Between hood, tank and frame, a spraying drone has a gap at its right shoulder where spray and mud would collect. This cover closes it.

- Datum: the rear of two M4 threads in the upright outer face of a frame beam. The other thread is 14 mm ahead, at the same height.
- In side view the hood's edge passes through points 79, 119.5 and 121 mm ahead of the datum, at 101, 83 and 65 mm up.
- The tank's upright side runs from 20 mm outboard of the beam's face, 21 mm behind the datum, to 25 mm inboard, 78 mm ahead. The tank lifts straight up and must not catch.
- A bow handle stands on the beam 55 mm ahead; its top is 6.5 mm above the datum, and it must stay reachable.
- No load but hands and wash water. 3,000 a year.

Nothing here carries load, so a light moulded shell will do: PC-ABS, 2.4 mm thick, coloured in the mass so that it needs no paint.

Two flat facets make the outside. The upper one leans in over the gap to the tank, and the lower one drops to the beam. The upper edge follows the tank's side a few millimetres away, so the tank lifts past it. The front edge keeps 1 to 3 mm from the hood's edge in side view.

Only the rear part reaches down to the screws. Ahead of them the lower edge climbs, and passes about 45 mm over the handle.

Both screws sit in wells, because the skin stands well outboard of the beam. Each well is 8 mm wide at its foot, for an M4 button head, and its 2.4 mm floor bears on the beam. The mould opens sideways along the wells, so it needs no slides.

The model, in CadQuery:

```python
"""Right fairing. Ahead is -x, outboard is +y and up is +z; the brief's datum lies at (-117, 140, 307)."""

import math
import cadquery as cq

DRAFT = 1.5
SHELL = 2.4
COVE = SHELL / 2  # radius of the inside corners of mouldings
FAIRING_PANELS = [[(-197, 120, 409), (-236, 145, 391), (-96, 167, 342)], [(-232, 149, 372), (-96, 170, 340), (-112, 171, 300)]]
FAIRING_EDGE = [(-195, 407), (-160, 384), (-96, 342), (-90, 322), (-108, 299), (-140, 299), (-143, 326), (-178, 365), (-235, 372), (-235, 389)]  # (x, z)
FAIRING_SCREWS = [(-131, 307), (-117, 307)]
BEAM_Y = 140
CLEAR = {2.9: 3.2, 3: 3.4, 3.5: 3.9, 4: 4.5, 5: 5.5, 12: 12.2}


def lean(height, angle=DRAFT):
    """What a wall of this height moves in by its draft."""
    return abs(height) * math.tan(math.radians(angle))


def post(d, y0, y1, at, taper):
    """Round bosses of diameter d at y0; they widen toward y1."""
    tip = d / 2 + lean(y1 - y0, taper)
    return cq.Compound.makeCompound(
        [cq.Solid.makeCone(d / 2, tip, y1 - y0, cq.Vector(x, y0, z), cq.Vector(0, 1, 0)) for x, z in at]
    )


def facet(a, b, c, behind):
    """The plane through three corners, facing away from a point behind it."""
    a, b, c = cq.Vector(*a), cq.Vector(*b), cq.Vector(*c)
    normal = (b - a).cross(c - a)
    if normal.dot(a - cq.Vector(*behind)) < 0:
        normal = normal * -1
    return cq.Plane(origin=a, xDir=b - a, normal=normal)


PANEL_PLANES = [facet(*corners, behind=(-160, 0, 300)) for corners in FAIRING_PANELS]


def fairing_panels(inset):
    """What lies behind both panels, each moved in by inset."""
    upper, lower = [
        cq.Workplane(plane).workplane(offset=-inset).rect(1000, 1000).extrude(-400)
        for plane in PANEL_PLANES
    ]
    return upper.intersect(lower)


def fairing_skin():
    y0, y1 = 115, 180
    edge = cq.Wire.makePolygon([cq.Vector(x, y0, z) for x, z in FAIRING_EDGE[::-1]], close=True)
    tip = edge.offset2D(-lean(y1 - y0, 0.8), "intersection")[0].moved(cq.Location(cq.Vector(0, y1 - y0, 0)))
    return fairing_panels(0).intersect(cq.Workplane(obj=cq.Solid.makeLoft([edge, tip], True)))


def fairing_room():
    # the ridge lies farthest out between the two panels' normals
    out = PANEL_PLANES[0].zDir + PANEL_PLANES[1].zDir
    return fairing_panels(SHELL).edges(cq.selectors.DirectionMinMaxSelector(out, True)).fillet(COVE)


def make_right_fairing():
    # screw bosses, rounded where they meet the skin
    room = (
        fairing_room()
        .cut(cq.Workplane(obj=post(11.6, BEAM_Y, 180, FAIRING_SCREWS, 1)))
        .edges(cq.selectors.BoxSelector((-140, 160, 298), (-108, 180, 316)))
        .fillet(COVE / 2)
    )
    screws = (
        cq.Workplane("XZ", origin=(0, BEAM_Y, 0))
        .pushPoints(FAIRING_SCREWS)
        .circle(CLEAR[4] / 2)
        .extrude(-SHELL)
    )
    return (
        fairing_skin()
        .cut(room)
        .cut(cq.Workplane(obj=post(8, BEAM_Y + SHELL, 180, FAIRING_SCREWS, 1)))
        .cut(screws)
    )


result = make_right_fairing()
```
